A toy's driven wheel hangs on a 7 mm steel shaft that runs in two bearings, one in each half of a plastic gearbox. Both places take the same piece.

Measured along the shaft from the face that rubs on the bearing (0):
- the housing's face is at 1.7 mm. Its bore is 9.6 mm there and narrows by 0.6° a side;
- a slot 2.1 mm wide and 2.2 mm deep cuts the housing's face, outward from the bore;
- at the outer place the wheel's hub turns at 8.5 mm.

Loads:
- running, 9 N across the shaft at 284 rpm, and 4 N along it;
- now and then 97 N, when a child leans on the wheel.

It must not turn in the housing or fall out, and it gets no oil after assembly. The line needs 400,000 a year.

Acetal runs dry on steel, and at 400,000 a year a moulded bush costs far less than a ball bearing. The load is mild: 9 N / (7 × 8 mm) = 0.16 MPa at 0.1 m/s. A child's push gives 97 / 56 = 1.7 MPa.

The bush is 8 mm long overall, which keeps it clear of the hub. A flange 11.6 mm across and 1.5 mm thick takes the push along the shaft. It lies between the housing and the rubbing face with 0.2 mm to spare, so the bush is captive without glue.

A key 1.8 mm wide and 2 mm long under the flange drops into the slot and stops it turning. That way the outside can be a slip fit, 9.55 mm, with the same taper as the housing.

The bore opens from 7.13 mm at the flange to 7.3 mm at the other end. This is the draft that its core pin needs, and the shaft still runs free at the tight end.

The part in CadQuery (millimetres):

```python
"""Shaft bush. Keyed in the housing, and captive by its flange between the housing and the face that rubs on it.
z runs from the flange's rubbing side into the housing; with the flange against the housing, z = 0 lies at the brief's 0.2 mm."""

import math
import cadquery as cq

DRAFT = 1.0
PIN_DRAFT = 0.6
SHAFT_D = 7
BUSH_D, BUSH_L, BUSH_FLANGE, BUSH_FLANGE_R, BUSH_KEY_W, BUSH_KEY_L = 9.6, 8, 1.5, 5.8, 1.8, 2


def tan(degrees):
    return math.tan(math.radians(degrees))


post_r = (BUSH_D - 0.05) / 2
bore_r = (SHAFT_D + 0.3) / 2
lead = 0.3

# A profile (r, z) revolved about z.
bush = (
    cq.Workplane("XZ")
    .polyline([
        (bore_r - BUSH_L * tan(PIN_DRAFT), 0),
        (BUSH_FLANGE_R, 0),
        (BUSH_FLANGE_R, BUSH_FLANGE),
        (post_r, BUSH_FLANGE),
        (post_r - (BUSH_L - BUSH_FLANGE) * tan(PIN_DRAFT), BUSH_L),
        (bore_r + lead, BUSH_L),
        (bore_r, BUSH_L - lead),
    ])
    .close()
    .revolve(360, (0, 0, 0), (0, 1, 0))
)

key_x0, key_x1 = BUSH_D / 2 - 0.6, BUSH_FLANGE_R - 0.2
key = (
    cq.Workplane("XY", origin=(0, 0, BUSH_FLANGE))
    .center((key_x0 + key_x1) / 2, 0)
    .rect(key_x1 - key_x0, BUSH_KEY_W)
    .extrude(BUSH_KEY_L, taper=DRAFT)
)

result = bush.union(key)
```
